- One hand on this part swings both ends of a worm shaft together, to engage or release a valve's hand drive. Datum: the pivot axis at the valve's middle; positions are given with the lever upright.
- **Left pivot head:** 6.5 mm hole, 44.5 mm from the middle, from 15.5 mm above the axis down to 3 mm below it.
- **Right pivot head:** the same hole size and distance, from 18 mm down to 9.5 mm above the axis. The worm shaft passes below.
- **Hold:** in each head, an M4 grub screw from the outer face clamps the lever 4 mm above the hole's lower end.
- **Swing:** 135°, from upright to back and down.
- **Room:** the air drive's underside is 71 mm above the axis. The gear case is 72 mm wide and ends 23.5 mm behind the axis. The gear cover's top is 28 mm above the axis. Its mounting plate, 58 to 71 mm above, ends 8.5 mm ahead of the axis, and at grip height a rib in the middle reaches about as far. Fingers must get around the grip.
- **Load:** up to 100 N by hand, perhaps on one side only if the other sticks.
- Hosed-down pump room. 3,000 a year.

Two heads must turn as one, and the gear case lies between them. A bail that bridges the case does both jobs and is also the handle. It is bent from a single 6.35 mm rod of S355, which slips into the 6.5 mm holes, and painted. The ends that enter the heads, 18.5 mm on the left and 8.5 mm on the right, are masked and greased instead, because paint could fill the 0.15 mm of play.

The legs stand 89 mm apart, so each passes the case with 5.3 mm to spare. They differ in length: the left one runs to 3 mm below the axis, while the right one stops 9.5 mm above it, clear of the worm shaft.

The bar is 51.5 mm from the axis. Upright, that leaves about 17 mm below the air drive, but less than 10 mm to the edge of the mounting plate. Fingers therefore go around the bar from below, where there are 20 mm above the gear cover, on either side of the rib. Level with the axis, it is about 25 mm behind the case.

If one head sticks, its leg must turn it alone, wherever along the bar the hand pulls. The free head can carry the 100 N but no turning moment, so the stuck leg may bend with the full 100 N × 51.5 mm: 5.15 Nm on 25.1 mm³, or 205 MPa. The steel yields at 355.

The corners have a 10 mm radius on the centreline. Inside the bend that is 6.8 mm, a little over the rod's diameter, so it bends without cracking.

The part in FreeCAD (millimetres):

```python
"""Clutch lever."""

import math

import FreeCAD as App
import Part
from FreeCAD import Vector

IN = 25.4
LEVER_D, LEVER_X, LEVER_H, LEVER_BEND, LEVER_ENDS = IN / 4, 44.5, 51.5, 10, (-3, 9.5)

bend_x = LEVER_X - LEVER_BEND
bend_z = LEVER_H - LEVER_BEND
bend_mid = LEVER_BEND * math.sqrt(0.5)

start = Vector(-LEVER_X, 0, LEVER_ENDS[0])
left_low = Vector(-LEVER_X, 0, bend_z)
left_mid = Vector(-bend_x - bend_mid, 0, bend_z + bend_mid)
left_top = Vector(-bend_x, 0, LEVER_H)
right_top = Vector(bend_x, 0, LEVER_H)
right_mid = Vector(bend_x + bend_mid, 0, bend_z + bend_mid)
right_low = Vector(LEVER_X, 0, bend_z)
end = Vector(LEVER_X, 0, LEVER_ENDS[1])

path = Part.Wire([
    Part.LineSegment(start, left_low).toShape(),
    Part.Arc(left_low, left_mid, left_top).toShape(),
    Part.LineSegment(left_top, right_top).toShape(),
    Part.Arc(right_top, right_mid, right_low).toShape(),
    Part.LineSegment(right_low, end).toShape(),
])
profile = Part.Wire([Part.makeCircle(LEVER_D / 2, start, Vector(0, 0, 1))])

result = path.makePipeShell([profile], True, False)
Part.show(result)
```
